We need the link between a servo and the shaft of a robot's brow. The two are in line but held by different pieces, so they will never line up perfectly. Datum: the shaft's axis at the back face of its 9 mm bearing boss, in mm.

The 4 mm shaft sticks out 7.5 behind the boss. Its last 7 have a flat, 1 deep, that faces down when the brow is level. The servo's arm points up. It is 5 wide, 14 long to its last hole, and lies from 11.5 to 13 behind the boss; the head of its centre screw reaches forward to 9.5. A bracket lies 21.6 above the axis.

The link turns 25° each way with up to 0.18 N m. It also keeps the shaft from being pulled out forwards, with an end float of 0.2 in all. The servo must feel torque only. 40 a year.

A rigid joint would pass every misalignment and every push into the servo, so this is a fork. The servo's arm lies in a 5.2 mm slot between two prongs, free to slide along it and in and out.

At 14 mm from the axis, 0.18 N m is 13 N on one prong. The prong is 2.9 mm thick and 6 mm long, and the force acts 2.2 mm above its root: about 3 MPa. That is low enough for ABS even across its layers, so the part is printed solid, prongs up.

The servo's output takes the same 13 N sideways, as it would from any single arm of this length. So the fork spares the servo misalignment and end pushes, but the need for torque only is missed by those 13 N at full torque. To meet it, the fork must give way to an Oldham coupling: a double arm on the servo, a tongue on the link in place of the prongs, and between them a loose disc with a slot for each, the two slots at right angles. The arm's two ends then push equally and in opposite directions, which leaves only a little friction sideways.

It stands on its front face, which becomes the flat thrust face against the boss. The body is 8 mm thick and ends 1.4 mm short of the servo's screw head.

The 4.1 mm bore is drilled. A lobe below it holds an M3 insert for a set screw that bears on the shaft's flat. The fitter sets the float with a feeler before tightening.

CAD program (build123d, mm):

```python
"""Brow coupler. A fork on the brow's shaft, and the collar that keeps it in. z = 0 faces the forehead's boss."""

from build123d import *

LEAD_IN = 0.4
INSERT_D = {2: 3, 3: 4, 4: 5.6}  # holes of the heat-set inserts, by thread
INSERT_L = {2: 4, 3: 5, 4: 8}
CRANK = 14  # length of the servo's arm (its horn), from the axis to the last hole
COUPLER_L, COUPLER_W, COUPLER_BORE = 8, 11, 4.1
PRONG_L, PRONG_H, PRONG_PLAY = 6, 6, 0.1  # the horn lies between two prongs, free to slide along the slot and in and out
COUPLER_LOBE = 7.5
HORN_W = 5
DOWN = (Align.CENTER, Align.CENTER, Align.MAX)


def block(x, y, z, mode=Mode.ADD):
    """A box between two values on each axis."""
    with Locations((sum(x) / 2, sum(y) / 2, sum(z) / 2)):
        Box(abs(x[1] - x[0]), abs(y[1] - y[0]), abs(z[1] - z[0]), mode=mode)


def facing(point, normal):
    """A place whose z axis points out of a face."""
    return Plane(origin=point, z_dir=normal).location


def places(points, z, way=1):
    return [facing((x, y, z), (0, 0, way)) for x, y in points]


def bores(mouths, d, depth, lead_in=LEAD_IN):
    """Flat-bottomed holes, each with a chamfered mouth."""
    with Locations(*mouths):
        Cylinder(d / 2, depth, align=DOWN, mode=Mode.SUBTRACT)
        if lead_in:
            Cone(d / 2, d / 2 + lead_in, lead_in, align=DOWN, mode=Mode.SUBTRACT)


def insert_holes(mouths, thread):
    bores(mouths, INSERT_D[thread], INSERT_L[thread] + 1.5, 0.3)


SET_SCREW = facing((0, -COUPLER_LOBE, -COUPLER_L / 2), (0, -1, 0))  # in the coupler's frame

with BuildPart() as coupler:
    with BuildSketch():
        with Locations((0, -COUPLER_LOBE)):
            RectangleRounded(COUPLER_W, COUPLER_LOBE + CRANK + PRONG_L / 2, 1.5, align=(Align.CENTER, Align.MIN))
    extrude(amount=-COUPLER_L - PRONG_H)
    block((-COUPLER_W, COUPLER_W), (-COUPLER_LOBE, CRANK - PRONG_L / 2), (-COUPLER_L - PRONG_H, -COUPLER_L), Mode.SUBTRACT)
    with BuildSketch(Plane.XZ):  # the horn's slot
        with Locations((0, -COUPLER_L - PRONG_H)):
            Rectangle(HORN_W + 2 * PRONG_PLAY, 8)
    extrude(amount=-2 * CRANK, mode=Mode.SUBTRACT)
    chamfer(coupler.edges().filter_by(Axis.Y).group_by(Axis.Z)[0].sort_by(Axis.X)[1:3], 0.8)
    bores(places([(0, 0)], 0), COUPLER_BORE, COUPLER_L)
    insert_holes([SET_SCREW], 3)

result = coupler.part
```
